In a small servo this gear turns on the output's axis, between a fixed tower and the output gear. It also passes on any push on the output. Datum: top of the Ø3.2 tower, z up, mm.

- Shaft: Ø1.4 steel, which turns slowly with the output.
- Driven by a 10-tooth pinion, module 0.2, from z -0.23 to 1.35.
- Drives a 31-tooth wheel, module 0.3, tip Ø9.72, from z 1.37 to 4.42.
- Both meshes: 6.0 centres, 25° pressure angle, pinions shifted +0.4, wheels -0.4. Wheel addenda are 1.2 and 1.1 modules.
- The output gear's flat underside is at z 4.67. Its bore has a mouth of Ø1.6.
- Load: 14 mN m at about 790 rpm, with 30 N of downward thrust at times.
- Yearly quantity: 200,000.

The two meshes fix 50 teeth on the wheel and 9 on the pinion. The wheel is 1.1 thick, because the 31-tooth wheel passes over it and needs 0.25 of clearance.

The pinion's teeth stop at z 4.2. Above them a plain ring, Ø2.1 and 0.45 high, carries the output gear. It is narrower than the tooth roots, so it leaves the mould with them, and its small radius keeps the drag low between this quick gear and the slow output. The 30 N push bears on the ring between Ø1.6 and Ø2.1, or 1.45 mm², at about 21 MPa. PA6 should bear that for short pushes.

Bore 1.44 on the Ø1.4 shaft leaves 0.36 under the pinion's roots. Overall height is 4.63, with 0.02 for grease at each end. A 0.3 well in the underside hides the gate's pip.

The part in CadQuery (millimetres):

```python
"""Second gear. Its underside lies on z = 0, which is 0.02 above the tower's top; heights ending in _Z count from the servo's base."""

import math
import cadquery as cq

DECK_TOP = 17.9
MESH_2 = (10, 50, 0.2, 1.2)
MESH_3 = (9, 31, 0.3, 1.1)
PRESSURE_ANGLE = 25  # degrees
SHIFT, PINION_ADDENDUM, TIP_CLEAR, ROOT_R = 0.4, 0.85, 0.2, 0.4  # in modules; the pinions are shifted out, the wheels in
BACKLASH = 0.04
RUN_PLAY = 0.04
FILM = 0.02
PASSING, ROOM = 0.25, 0.2  # between wheels that pass each other; round other parts
BORE_LEAD_IN = 0.1
GEAR_1_FACE = 0.8
GEAR_2_FACE = 1.1
NECK_D, NECK_H = 2.1, 0.45  # gear 2 ends in a plain thrust ring, on which the output gear stands
CLUTCH_FLOOR = 0.8
SPRING_H = 2.2
SPRING_PLAY = 0.05
CLUTCH_H = CLUTCH_FLOOR + SPRING_H + SPRING_PLAY
GEAR_1_Z = DECK_TOP + ROOM
GEAR_2_Z = GEAR_1_Z + GEAR_1_FACE + PASSING
CLUTCH_Z = GEAR_2_Z + GEAR_2_FACE + PASSING
OUTPUT_Z = CLUTCH_Z + CLUTCH_H + PASSING
GEAR_2_H = OUTPUT_Z - FILM - GEAR_2_Z
GATE_WELL_D, GATE_WELL_DEEP = 1.1, 0.3
GEAR_2_GATE = (2.5, 0)
POT_SHAFT_D = 1.4


def polar(radius, degrees):
    return radius * math.cos(math.radians(degrees)), radius * math.sin(math.radians(degrees))


def involute(teeth, module, shift, addendum, dedendum):
    """Outline of a spur gear with round roots and one tooth on +x."""
    pressure = math.radians(PRESSURE_ANGLE)
    pitch = module * teeth / 2
    base, tip, root = pitch * math.cos(pressure), pitch + module * (addendum + shift), pitch - module * (dedendum - shift)

    def half_tooth(radius):
        roll = math.acos(min(1, base / radius))
        at_pitch = (math.pi / 2 + 2 * shift * math.tan(pressure) - BACKLASH / module / 2) / teeth
        return math.degrees(at_pitch + math.tan(pressure) - pressure - math.tan(roll) + roll)

    foot = max(base, root + ROOT_R * module)
    flank = (foot + tip) / 2
    gear = cq.Workplane("XY").moveTo(*polar(foot, -half_tooth(foot)))
    for middle in (k * 360 / teeth for k in range(teeth)):
        gear = (
            gear
            .threePointArc(polar(flank, middle - half_tooth(flank)), polar(tip, middle - half_tooth(tip)))
            .threePointArc(polar(tip, middle), polar(tip, middle + half_tooth(tip)))
            .threePointArc(polar(flank, middle + half_tooth(flank)), polar(foot, middle + half_tooth(foot)))
            .threePointArc(polar(root, middle + 180 / teeth), polar(foot, middle + 360 / teeth - half_tooth(foot)))
        )
    return gear.close()


def pinion_outline(mesh):
    return involute(mesh[0], mesh[2], SHIFT, PINION_ADDENDUM, mesh[3] + TIP_CLEAR)


def wheel_outline(mesh):
    return involute(mesh[1], mesh[2], -SHIFT, mesh[3], PINION_ADDENDUM + TIP_CLEAR)


def gate_well(gate):
    return cq.Workplane("XY").moveTo(*polar(*gate)).circle(GATE_WELL_D / 2).extrude(GATE_WELL_DEEP)


def compound_gear(driven, driving, face, height, shaft, gate):
    pinion = pinion_outline(driving).extrude(height - face).translate((0, 0, face))
    return (
        wheel_outline(driven).extrude(face)
        .union(pinion)
        .faces("<Z").workplane(origin=(0, 0, 0))
        .cskHole(shaft + RUN_PLAY, shaft + 3 * BORE_LEAD_IN, 90)
        .cut(gate_well(gate))
    )


toothed = GEAR_2_H - NECK_H
neck = (
    cq.Workplane("XY", origin=(0, 0, toothed))
    .circle(NECK_D / 2)
    .circle((POT_SHAFT_D + RUN_PLAY) / 2)
    .extrude(NECK_H)
)
gear = compound_gear(MESH_2, MESH_3, GEAR_2_FACE, toothed, POT_SHAFT_D, GEAR_2_GATE)

result = gear.union(neck, clean=False)
```
